This cover closes the gear case in the side of a robot's wrist and holds the outer bearings of two gear shafts. The origin is the tilt axis in the joint face; x points to the tool, z up, and depth counts outward. The case's rim is egg-shaped, about 564 × 322 mm and 21 mm wide. One shaft stands at x −210.5, z 41.5, with a 47 × 14 mm bearing from depth 37 mm and up to 10.5 kN on it. The other, at x −142.3, z −42.3, has its bearing in an adjustable sleeve: 72 mm across, with a 96 mm collar from 37 to 41 mm and an end at 56.5 mm; up to 25 kN. Two M5 screws hold the sleeve, 84 mm apart, on a line square to that from the tilt axis to the shaft; along their line, the middle of the sleeve's outside lies 0.1 mm above the shaft's. On this shaft turns a wheel 182 mm across, from 3 to 35 mm, hollowed to 31 mm where the screw heads stand. The case holds oil, and grit strikes the outside. 400 a year.

Since the cover holds bearings, its place decides how the gears mesh. It therefore lies metal to metal on the case with flange sealant, located by two 10 mm dowels; a soft gasket would let the bearings shift.

Weight at the end of the arm counts, so I sand-cast it in A356 with a 12 mm outer wall. The bearing pressure allows this: 10.5 kN / (47 × 14) = 16 MPa and 25 kN / (72 × 15.5) = 22 MPa. The small bearing's seat is bored 0.04 mm under size, because aluminium grows more than steel when warm. It is also 0.3 mm deeper than its bearing, as end play for the shaft.

Fourteen M8 screws follow the rim. Their heads sit deep in counterbores, 25 mm above the joint, so short screws suffice. Bosses of 26 mm behind the counterbores keep at least 4 mm of wall toward the oil. Two threaded oil holes have milled seats for their sealing rings.

The part in CadQuery (millimetres):

```python
"""Wrist gear cover. Here the origin lies on the tilt axis 204 mm inward of the joint face, and outward is -y."""

import math
import cadquery as cq

STOCK = 3  # on cast faces that are machined
DRAFT = 1.5
ALLOY_SEAT = 0.04  # comes off a bearing's bore in aluminium, which grows more when warm
END_PLAY = 0.3  # of a gear shaft between its roller bearings
REAMING = 0.3  # stock on the diameter
PITCH = {5: 0.8}
CLEAR = {8: 9}  # ISO 273
SINK = {8: 15}  # counterbores for ISO 4762
DOWEL = (10, 30)
SPOT_FACE = (22, 1.5)  # under the sealing ring of an oil plug, ISO 9974-1: across, deep
POINT = 0.3  # of a twist drill, in diameters


def polar(radius, angle, centre=(0, 0)):
    return (centre[0] + radius * math.cos(math.radians(angle)), centre[1] + radius * math.sin(math.radians(angle)))


def heading(a, b):
    return math.degrees(math.atan2(b[1] - a[1], b[0] - a[0]))


def belt(circles, inset=0, level=0):
    """The outline that a belt takes anticlockwise round circles (u, v, radius)."""
    circles = [(u, v, r - inset) for u, v, r in circles]
    spans = list(zip(circles, circles[1:] + circles[:1]))
    normals = [heading(a, b) - math.degrees(math.acos((a[2] - b[2]) / math.dist(a[:2], b[:2]))) for a, b in spans]
    line = cq.Workplane(origin=(0, 0, level)).moveTo(*polar(circles[0][2], normals[-1], circles[0]))
    for k, (a, b) in enumerate(spans):
        wrap = (normals[k] - normals[k - 1]) % 360
        line = line.threePointArc(polar(a[2], normals[k - 1] + wrap / 2, a), polar(a[2], normals[k], a))
        line = line.lineTo(*polar(b[2], normals[k], b))
    return line.close()


def round_the_rim(circles, inset, count):
    """Screw places at even steps along an outline."""
    line = cq.Face.makeFromWires(belt(circles, inset).val()).outerWire()
    return [(round(p.x), round(p.y)) for p in (line.positionAt(k / count) for k in range(count))]


def turned(profile, at=(0, 0)):
    """A profile of (diameter, level) revolved."""
    half = cq.Workplane("XZ").polyline([(d / 2, z) for d, z in profile]).close()
    return half.revolve(360, (0, 0, 0), (0, 1, 0)).translate((at[0], at[1], 0))


def boss(d, start, end, at, draft=DRAFT):
    """A round boss drawn inward from one level to another with draft."""
    tip = d - 2 * (start - end) * math.tan(math.radians(draft))
    return turned([(0, start), (d, start), (tip, end), (0, end)], at)


def shaft_seat(top, bearing, d, at, lead=1):
    """A bearing seat with the inner ring relief behind it, open inward."""
    shoulder, relief = top + bearing[2] + END_PLAY, bearing[1] - 7
    return turned([(0, top), (d + 2 * lead, top), (d, top + lead), (d, shoulder),
                   (relief, shoulder), (relief, shoulder + 1.5), (0, shoulder + 1.5)], at)


def tapped(top, size, depth, at):
    core, end = size - PITCH[size], top + depth + 2 * PITCH[size]
    return turned([(0, top), (size, top), (size, top + depth), (core, top + depth),
                   (core, end), (0, end + POINT * core)], at)


def reamed(top, d, depth, at):
    core, end = d - REAMING, top + depth
    return turned([(0, top), (d, top), (d, end), (core, end), (0, end + POINT * core)], at)


# gears: module, teeth
WRIST_ANGLE = 25
WRIST_PINION = (1.25, 16)
FIRST_WHEEL = (1.25, 116)
FIRST_SHAFT = (2, 18)
SECOND_WHEEL = (2, 90)
SECOND_SHAFT = (3, 19)
MAIN_WHEEL = (3, 80)
MAIN_BACKLASH = 0.05  # as the eccentrics set it; the whole train then has 2.3 minutes of arc
ECCENTRIC_D = 72
ECCENTRIC_THROW = 0.1
ECCENTRIC_COLLAR = (96, 4)
ECCENTRIC_CIRCLE = 84
# levels from the floor of the gear case, 50 mm inward of the joint face
CASE_RIM = 50
COVER_BOSS = 87
COVER_TOP = 118
FIRST_BEARING, SECOND_BEARING = (20, 47, 14), (30, 62, 20)  # NJ 204 and NJ 2206, with the play C3


def centres(a, b):
    return a[0] * (a[1] + b[1]) / 2


THINNING = 0.02 * MAIN_WHEEL[0]
MESH_CLOSED = (2 * THINNING - MAIN_BACKLASH) / (2 * math.tan(math.radians(WRIST_ANGLE)))


def train(motor, angle):
    """The places of motor, first shaft and second shaft round a main wheel; the first shaft lies at angle from the motor."""
    first = polar(centres(WRIST_PINION, FIRST_WHEEL), angle, motor)
    a, b, c = math.hypot(*first), centres(SECOND_SHAFT, MAIN_WHEEL) - MESH_CLOSED, centres(FIRST_SHAFT, SECOND_WHEEL)
    spread = math.degrees(math.acos((a * a + b * b - c * c) / (2 * a * b)))
    return motor, first, polar(b, heading((0, 0), first) - math.copysign(spread, first[0]))


def eccentric(main, second):
    """The middle of the second shaft's eccentrics and the way of their throw, which lies across the line of the mesh."""
    way = heading(main, second) + math.copysign(90, main[1] - second[1])
    return polar(-ECCENTRIC_THROW, way, second), way


def eccentric_screws(at=(0, 0), way=0):
    return [polar(ECCENTRIC_CIRCLE / 2, way + side, at) for side in (0, 180)]


COVER_WALL, COVER_SCREW_SEAT, COVER_RIM = 12, 75, CASE_RIM - STOCK
SCREW_BOSS = (26, COVER_SCREW_SEAT - 6)  # across, level of its end
BEARING_BOSSES = ((72, COVER_BOSS), (108, COVER_BOSS + ECCENTRIC_COLLAR[1]))  # across, level
RIM_5 = 21
FLOOR_5 = -154
TRAIN_5 = train((-284, 4), 27)
EGG = [(70, 0, 108), (0, 0, 148), (-137, 0, 161), (-320, 44, 66), (-320, -44, 66), (-137, 0, 161), (0, 0, 148)]
CASE_5_SCREWS, CASE_5_DOWELS = round_the_rim(EGG, 12, 14), round_the_rim(EGG, 11, 28)[5::14]
COVER_5_PLUGS = [(-60, 100), (-60, -100)]


def cover_5_body():
    """The casting, with z outward from the floor of the gear case."""
    room = (
        belt(EGG, RIM_5, COVER_RIM)
        .extrude(COVER_TOP - COVER_WALL - COVER_RIM, taper=DRAFT)
        .faces(">Z").edges().fillet(6)
    )
    for at in CASE_5_SCREWS:
        room = room.cut(boss(SCREW_BOSS[0], COVER_TOP, SCREW_BOSS[1], at))
    body = (
        belt(EGG, 0, COVER_RIM)
        .extrude(COVER_TOP - COVER_RIM, taper=DRAFT)
        .faces(">Z").edges().fillet(24)
        .cut(room)
    )
    for at, (d, face) in zip(TRAIN_5[1:], BEARING_BOSSES):
        body = body.union(boss(d, COVER_TOP - COVER_WALL + 2, face - STOCK, at, draft=5))
    return body


# joint face
cover = cover_5_body().cut(belt(EGG, -2, CASE_RIM - STOCK - 1).extrude(STOCK + 1))

# dowels, half deep in the piece that keeps them, and deeper here
for at in CASE_5_DOWELS:
    cover = cover.cut(reamed(CASE_RIM, DOWEL[0], DOWEL[1] / 2 + 1, at))

# bearing bosses
for at, (d, face) in zip(TRAIN_5[1:], BEARING_BOSSES):
    cover = cover.cut(cq.Workplane(origin=(*at, face - STOCK - 1)).circle(d / 2 + 1).extrude(STOCK + 1))

# shaft bearing seats; the second begins under the eccentric's collar
cover = cover.cut(shaft_seat(COVER_BOSS, FIRST_BEARING, FIRST_BEARING[1] - ALLOY_SEAT, TRAIN_5[1]))
middle, throw = eccentric((0, 0), TRAIN_5[2])
collar = COVER_BOSS + ECCENTRIC_COLLAR[1]
inner_d, outside, wide = SECOND_BEARING
cover = cover.cut(shaft_seat(collar, (inner_d, outside, wide - ECCENTRIC_COLLAR[1]), ECCENTRIC_D, middle))

# eccentric screws
for at in eccentric_screws(middle, throw):
    cover = cover.cut(tapped(collar, 5, 10, at))

# screws and their seats, then the threads of the oil plugs, and their seats
top = cq.Workplane(origin=(0, 0, COVER_TOP))
cover = (
    cover.copyWorkplane(top)
    .pushPoints(CASE_5_SCREWS)
    .cboreHole(CLEAR[8], SINK[8], COVER_TOP - COVER_SCREW_SEAT)
    .copyWorkplane(top)
    .pushPoints(COVER_5_PLUGS)
    .cboreHole(12, SPOT_FACE[0], SPOT_FACE[1], COVER_WALL)
)

result = cover.rotate((0, 0, 0), (1, 0, 0), 90).translate((0, FLOOR_5, 0))
```
